The lower shell of a small desk robot carries its drives, weights and low boards. Sizes are in mm from the centre axis at desk level; front is -y.

- Torso rests on the rim: outside radius 52 at z 35.
- Frame above: four 4.6 bosses for 2 mm screws at (±24, ±33.4), ending at z 31.
- Two motors on x at z 15, 12 wide, 10 high, from x 8.5 to 32.5; behind each an encoder to x 1.5, its board at x 6.3 to 7.5. A clamp over each motor lies at z 21, on 2 mm screws at (±17.5, ±10.3). Wheels 30 across, x 25.5 to 32.5; hubs end at 41.5 and must not walk off their shafts.
- Boards on (±13, ±20.5) at z 16.6; under them, weights with 5 mm holes there, z 9.8 to 15.9.
- Sensors 10.2 × 5.8 look down at (0, ±30.8) and, turned 52 degrees, (±30.7, ±24).
- Skid pegs, 4 across, at (0, ±22), z 3.
- Front light 12.5 × 4.2 at z 20. Rear, z 19.4: USB plug 12.35 × 6.5 at x 0, 8 mm button at x 13.5.
- Carries 55 N. Indoors; 30,000 a year.

Nearly every neighbour drops in from above, so I make one deep PC-ABS moulding, drawn along z. Only the light's window and the two rear openings need slides, one at each end.

The wall is 2 mm, and its side is a 32 mm arc from the rim down to a flat floor at z 3. That clears the desk while the tyres reach through. Each wheel runs in a well whose walls are 1.4 mm thick at the top. A narrower well takes the hub, and its outer wall stands 0.6 mm from the hub's end, so a loose wheel cannot leave its shaft.

The motors lie in two saddles each, cut to the can and the gearbox, which also locate them along x. Board posts double as pegs for the weights, and low ribs beside them form the ledge at 9.8. The four frame posts have a 1.2 mm recess that centres each boss, and 5 mm wells from below for the screw heads, so the bowl comes off by itself.

The part in CadQuery (millimetres):

```python
"""Bowl."""

import math
import cadquery as cq

wall = 2.0
draft = 1.0
boss_d = 4.6
pilot_d = 1.68
clear_d = 2.3
well_d = 5.0
lead_in = 0.3
board_t = 1.2
belly_r, waist_z = 52, 35
bowl_round, ground_gap = 32, 3
lens_z = 20
lens_size = (12.5, 4.2)
wheel_d = 30
axle_z = wheel_d / 2
motor_l = 31
motor_w = 12
motor_h = 10
gearbox_l = 9
can_l = 15
motor_gap = 3
motor_x = motor_gap / 2 + motor_l
gearbox_x, can_x = motor_x - gearbox_l, motor_x - gearbox_l - can_l  # their inner ends
clamp_z = axle_z + motor_h / 2 + 1
clamp_screws = [(17.5, -10.3), (17.5, 10.3)]
wheel_well_x, wheel_well, hub_well_x, hub_well = 30.5, (11.6, 32), 38.2, (8, 9)  # the outer wall keeps the wheel on the shaft
skid_y, skid_d, skid_peg_d, skid_peg_l = 22, 9, 4, 4
ballast_y = 20.5
ballast_z = 9.8
low_board_z, low_screws = 16.6, [(-13, ballast_y), (13, ballast_y)]
sensor_size, sensor_r, sensor_angle, sensor_y = (10.2, 5.8, 7), 39, 52, 30.8  # TCRT5000
edge_sensors = [(side * (sensor_r * math.sin(math.radians(sensor_angle))), sensor_r * math.cos(math.radians(sensor_angle)), -side * sensor_angle) if side else (0, sensor_y, 0) for side in (-1, 0, 1)]  # x, y, angle
port_z = low_board_z + board_t + 1.6
usb_opening = (12.8, 6.8)
button_x = 13.5
button_d = 8
posts, post_d, post_z, post_recess = [(x, y) for x in (-24, 24) for y in (-33.4, 33.4)], 8.2, 31, 1.2  # the bowl has its own screws, and comes off alone
X, Y, Z = cq.Vector(1, 0, 0), cq.Vector(0, 1, 0), cq.Vector(0, 0, 1)


def slope(angle=draft):
    return math.tan(math.radians(angle))


def group(shapes):
    return cq.Workplane().newObject(shapes)


def peg(at, way, d, length, taper=draft):
    """A round post or core pin, d across at its start, that grows by its draft along the way."""
    if taper:
        return cq.Solid.makeCone(d / 2, d / 2 + length * slope(taper), length, cq.Vector(*at), way)
    return cq.Solid.makeCylinder(d / 2, length, cq.Vector(*at), way)


def pilot(at, way, depth, d=pilot_d, taper=-0.6):
    """A cored hole with a lead-in at its mouth."""
    return peg(at, way, d, depth, taper).fuse(peg(at, way, d + 2 * lead_in, lead_in, -45))


def block(place, size, length, taper=draft, corner=0):
    """A rib, pocket or pad of that size on the plane, that grows by its draft along the normal."""

    def outline(more):
        sketch = cq.Sketch().rect(size[0] + 2 * more, size[1] + 2 * more)
        return sketch.vertices().fillet(corner + more).reset() if corner else sketch

    end = outline(length * slope(taper)).moved(cq.Location(cq.Vector(0, 0, length)))
    return cq.Workplane(place).placeSketch(outline(0), end).loft(ruled=True).val()


def down(x, y, z):
    return cq.Plane(origin=(x, y, z), xDir=X, normal=-Z)


def up(x, y, z):
    return cq.Plane(origin=(x, y, z), xDir=X, normal=Z)


def backward(x, y, z):
    return cq.Plane(origin=(x, y, z), xDir=X, normal=Y)


def forward(x, y, z):
    return cq.Plane(origin=(x, y, z), xDir=X, normal=-Y)


def body_radius(z, inset=0):
    return belly_r - bowl_round + math.sqrt(max((bowl_round - inset) ** 2 - (z - waist_z) ** 2, 0))


def bowl_skin(inset=0):
    low, high = ground_gap + inset, waist_z
    middle = (low + high) / 2
    return (
        cq.Workplane("XZ")
        .moveTo(0, low)
        .lineTo(body_radius(low, inset), low)
        .threePointArc((body_radius(middle, inset), middle), (body_radius(high, inset), high))
        .lineTo(0, high)
        .close()
        .revolve(360, (0, 0, 0), (0, 1, 0))
    )


sensor_places = [
    cq.Location((0, 0, 0), (0, 0, 1), turn) * cq.Location((x, y, 2), (0, 0, 1), angle)
    for turn in (0, 180)
    for x, y, angle in edge_sensors
]


def rear_openings(length=14):
    return [
        block(backward(0, 38, port_z), usb_opening, length, 0.5, 2.5),
        peg((button_x, 34, port_z), Y, button_d + 0.3, length + 4, 0.5),
    ]


def bowl_well(x, y):
    return peg((x, y, post_z - wall), -Z, well_d, 28)


def motor_can(length, grow=0):
    """The flat-sided can of an N20 motor."""
    return (
        cq.Workplane("YZ", origin=(0, 0, axle_z))
        .circle(motor_w / 2 + grow)
        .extrude(length, both=True)
        .intersect(cq.Workplane("XY", origin=(0, 0, axle_z)).box(2 * length, 2 * motor_w, motor_h))
    )


wells = ((wheel_well_x, wheel_well), (hub_well_x, hub_well))

# what stands inside, trimmed to the skin; then the skin itself, and the openings
part = cq.Workplane().union(group([peg((x, y, post_z + post_recess), -Z, post_d, 28) for x, y in posts]))
for s in (-1, 1):
    part = part.union(group([block(down(s * x, 0, clamp_z), [v + 2.8 for v in size], 18, draft, 2.4) for x, size in wells]))
    for x, width in ((can_x + 0.1, 1.6), (gearbox_x - 0.6, 1.4)):  # saddles; encoder board and gearbox stop against them
        part = part.union(group([block(down(s * x, 0, axle_z), (width, motor_w + 3), 12)]))
    part = part.union(group([peg((s * x, y, clamp_z), -Z, boss_d - 0.2, 17) for x, y in clamp_screws]))
    for x, y in low_screws:
        part = part.union(group([
            peg((x, s * y, low_board_z), -Z, boss_d - 0.2, 14),
            block(down(x, s * y, ballast_z), (11, 1.2), 7),
        ]))
    part = part.union(group([peg((0, s * skid_y, ground_gap + skid_peg_l), -Z, skid_peg_d + 3, 5)]))
part = part.intersect(bowl_skin(0.4))
part = part.union(bowl_skin().cut(bowl_skin(wall)))

for s in (-1, 1):
    part = part.union(group([peg((0, s * skid_y, ground_gap), Z, skid_d + 0.6, 1.5, 0)]))
    part = part.cut(group([pilot((0, s * skid_y, ground_gap), Z, skid_peg_l, skid_peg_d + 0.25, -0.5)]))
    part = part.cut(group([block(down(s * x, 0, clamp_z), size, 19, -draft, 1) for x, size in wells]))
    part = part.cut(group([
        block(up(s * (gearbox_x + 1.95), 0, axle_z - motor_h / 2), (4, motor_w + 0.1), motor_h + 2, 0.5),
        block(up(s * gearbox_x, 0, axle_z), (6, motor_w + 0.4), motor_h, 2),
    ]))
    part = part.cut(group(
        [pilot((s * x, y, clamp_z), -Z, 6) for x, y in clamp_screws]
        + [pilot((x, s * y, low_board_z), -Z, 8) for x, y in low_screws]
    ))
part = part.cut(group([
    block(cq.Plane(place), (sensor_size[0] + 0.3, sensor_size[1] + 0.3), 13, 0.5, 0.5) for place in sensor_places
]))
part = part.cut(motor_can(gearbox_x + 0.5, 0.02))
for x, y in posts:
    part = part.cut(group([
        bowl_well(x, y),
        peg((x, y, post_z), -Z, clear_d, wall, 0),
        pilot((x, y, post_z + post_recess), -Z, post_recess, boss_d + 0.3),
    ]))
part = part.cut(group(
    [block(forward(0, -42, lens_z), (lens_size[0] + 0.1, lens_size[1] + 0.1), 10, 0.5, lens_size[1] / 2)]
    + rear_openings()
))

result = part
```
